Propellers on a fire-brigade drone are changed in the field, often with gloves on. This nut holds the propeller on the two rotors that turn anticlockwise seen from above.

1. It screws onto an M6 right-hand stud that stands 8 mm above the propeller's hub.
2. It bears on the hub's flat top, 14 mm across with a 6 mm bore.
3. The propeller lifts with up to 14 N, and its drag is up to 0.24 N m.
4. It must tighten with any 3 mm rod, without a spanner.
5. It spins at about 7,900 rpm at full throttle, so it must run true and have no sharp point.
6. Outdoor use, with grit.
7. 40 a year.

A part that spins at 7,900 rpm should be round about its thread, so I turn it from 6061-T6 bar, with the bore and outside on one axis. Aluminium keeps it light and doesn't rust.

The barrel is 12.5 mm across, so its face lies wholly on the 14 mm hub. The M6 thread is 10 mm deep for 8 mm of stud. The nut therefore clamps the propeller before the stud reaches the end of the thread. The 5 mm drilling goes on to 13 mm to give the tap room.

A 3.2 mm cross hole for the rod lies 12 mm up, from 10.4 to 13.6 mm, clear of both thread and stud: the thread ends at 10 mm. A 3 mm hole would leave a 3 mm rod no play, so a full-size or gritty rod might not go in. At 3.2 mm it has 0.2 mm.

Above a 6 mm straight barrel the outside curves to a nose of 4 mm radius at 19 mm. It has no sharp point. On an anticlockwise rotor the drag turns a right-hand nut tighter.

CAD program (CadQuery, mm):

```python
"""Spinner nut."""

from math import cos, radians, sin, tan
import cadquery as cq

STUD_D = 6
SPINNER_D, SPINNER_H, SPINNER_BARREL, SPINNER_TIP_R = 12.5, 19, 6, 4
SPINNER_THREAD, SPINNER_DRILL, SPINNER_DEPTH = 10, 5, 13
TOMMY_D, TOMMY_Z = 3.2, 12  # a 3 mm rod with 0.2 play


def polar(r, angle):
    return r * cos(radians(angle)), r * sin(radians(angle))


def tip_point(angle):
    x, z = polar(SPINNER_TIP_R, angle)
    return x, SPINNER_H - SPINNER_TIP_R + z


SPINNER_NOSE = tip_point(20)

point = SPINNER_DRILL / 2 / tan(radians(59))
nut = (
    cq.Workplane("XZ")
    .moveTo(STUD_D / 2, 0)
    .lineTo(SPINNER_D / 2, 0)
    .lineTo(SPINNER_D / 2, SPINNER_BARREL)
    .tangentArcPoint(SPINNER_NOSE, relative=False)
    .threePointArc(tip_point(55), (0, SPINNER_H))
    .lineTo(0, SPINNER_DEPTH + point)
    .lineTo(SPINNER_DRILL / 2, SPINNER_DEPTH)
    .lineTo(SPINNER_DRILL / 2, SPINNER_THREAD)
    .lineTo(STUD_D / 2, SPINNER_THREAD)
    .close()
    .revolve(360, (0, 0, 0), (0, 1, 0))
)
tommy_hole = (
    cq.Workplane("YZ")
    .center(0, TOMMY_Z)
    .circle(TOMMY_D / 2)
    .extrude(SPINNER_D, both=True)
)

result = nut.cut(tommy_hole)
```
